- Job: input wheel of the last compound gear in a servo, where low mass matters. It takes 0.55 N m at stall.
- Datum: the shoulder of the steel pinion that it is fixed to. Beyond the shoulder the pinion is a spline 2.1 mm long: 10 teeth, module 0.4, shift 0.4, turned down to 3.9 mm, root 3.32 mm.
- Driven by a steel pinion of 12 teeth, module 0.3, 20°, shift 0.2, at 8.17 mm centres. Reduction 3.42:1.
- The output shaft, 6.7 mm across, stands 10.16 mm from this wheel's axis.
- Another wheel turns 2.45 mm above the datum, the output gear 0.4 mm below it.
- Greased; up to 630 rpm.
- Quantity: 1,500 a year.

The ratio asks for 41 teeth. With 12 on the pinion, the standard centre distance is 7.95 mm, and reaching 8.17 mm takes a total shift of 0.8. The pinion has 0.2 of it, so this wheel gets 0.6, which thickens its tooth roots. Its tips are 13.26 mm across and clear the output shaft by 0.18 mm.

The tooth force is 0.55 N m / 6.32 mm = 87 N. Aluminium 7075-T6 saves about 1.2 g against steel. At an estimated 460 MPa at the roots, against a yield of 503, it has little to spare, so the face uses the spline's full 2.1 mm.

The blank is turned, drilled 3.4 mm, broached to the pinion's spline with 0.02 mm of press, and hobbed. The spline's flanks carry about 300 N on 5.3 mm², or 57 MPa. A small countersink on the shoulder side leads the pinion in.

CAD program (CadQuery, mm):

```python
"""Fourth wheel. z = 0 is the pinion's shoulder. The wheel is drawn upside down: what the brief calls above the datum is at negative z."""

import math
import cadquery as cq

EDGE_BREAK = 0.1
MESHES = [
    (0.3, 8, 0.35, 21, -0.35),
    (0.3, 8, 0.35, 23, -0.45),
    (0.3, 14, 0.2, 40, -0.2),
    (0.3, 12, 0.2, 41, 0.6),  # shifted in favour of the aluminium wheel
    (0.4, 10, 0.4, 41, -0.5),
]
PINIONS = [dict(module=m, teeth=z, shift=x) for m, z, x, _, _ in MESHES]
WHEELS = [dict(module=m, teeth=z, shift=x) for m, _, _, z, x in MESHES]
PRESSURE_ANGLE = 20
BACKLASH = 0.01
PRESS = 0.02
GEARS = {
    1: dict(shoulder=19.05, way=1, nose=0.1, wheel=0.6, teeth=1.3, hub=0.1, seat_d=2.7, hub_d=1.8),
    2: dict(shoulder=20.3, way=1, nose=1.05, wheel=0.9, teeth=1.75, hub=0.15, seat_d=4.1, hub_d=2.2),
    3: dict(shoulder=20.9, way=-1, nose=0.15, wheel=1.15, teeth=2.45, hub=0.1, seat_d=3.5, hub_d=2.6),
    4: dict(shoulder=18.45, way=-1, nose=0.15, wheel=2.1, teeth=5.3, hub=0.1, seat_d=3.9, hub_d=3),
}


def polar(origin, distance, angle):
    return (origin[0] + distance * math.cos(math.radians(angle)), origin[1] + distance * math.sin(math.radians(angle)))


def involute(angle):
    return math.tan(angle) - angle


def tip_d(gear):
    return gear["module"] * (gear["teeth"] + 2 + 2 * gear["shift"])


def root_d(gear):
    return gear["module"] * (gear["teeth"] - 2.5 + 2 * gear["shift"])


def seat_pilot_d(n):
    """The drilled hole in wheel n that the broach follows: the next stock size over its pinion's root."""
    return math.ceil(root_d(PINIONS[n]) * 10 + 0.1) / 10


def tooth_flank(gear, outside=None, inside=None):
    """Radius and half angle of a tooth at its root, and at the foot, middle and tip of its involute."""
    module, teeth, pressure = gear["module"], gear["teeth"], math.radians(PRESSURE_ANGLE)
    base, tip, root = module * teeth / 2 * math.cos(pressure), (outside or tip_d(gear)) / 2, (inside or root_d(gear)) / 2
    at_base = (math.pi / 2 + 2 * gear["shift"] * math.tan(pressure) - BACKLASH / module) / teeth + involute(pressure)
    half = lambda r: math.degrees(at_base - involute(math.acos(min(base / r, 1))))
    foot = base if base > root + 0.02 else root
    return [(r, half(r)) for r in (root, foot, (foot + tip) / 2, tip)]


def toothed(gear, outside=None, inside=None):
    """The outline of a spur gear with a tooth on +X; outside and inside cut its teeth short."""
    root, foot, middle, tip = tooth_flank(gear, outside, inside)
    pitch = 360 / gear["teeth"]
    point = lambda level, side, tooth: polar((0, 0), level[0], tooth * pitch + side * level[1])
    outline = cq.Workplane("XY").moveTo(*point(root, -1, 0))
    for k in range(gear["teeth"]):
        if foot != root:
            outline = outline.lineTo(*point(foot, -1, k))
        outline = (
            outline.threePointArc(point(middle, -1, k), point(tip, -1, k))
            .threePointArc(point(tip, 0, k), point(tip, 1, k))
            .threePointArc(point(middle, 1, k), point(foot, 1, k))
        )
        if foot != root:
            outline = outline.lineTo(*point(root, 1, k))
        outline = outline.threePointArc(point(root, 0, k + 0.5), point(root, -1, k + 1))
    return outline.close()


n = 4

gear = GEARS[n]
wheel = (
    toothed(WHEELS[n - 1])
    .extrude(-gear["wheel"])
    .faces(">Z")
    .workplane(origin=(0, 0, 0))
    .cskHole(seat_pilot_d(n) - 2 * EDGE_BREAK, seat_pilot_d(n) + 2 * EDGE_BREAK, 90, depth=gear["wheel"])
    .cut(toothed(PINIONS[n], gear["seat_d"] - PRESS, seat_pilot_d(n)).extrude(-gear["wheel"]))
)

result = wheel
```
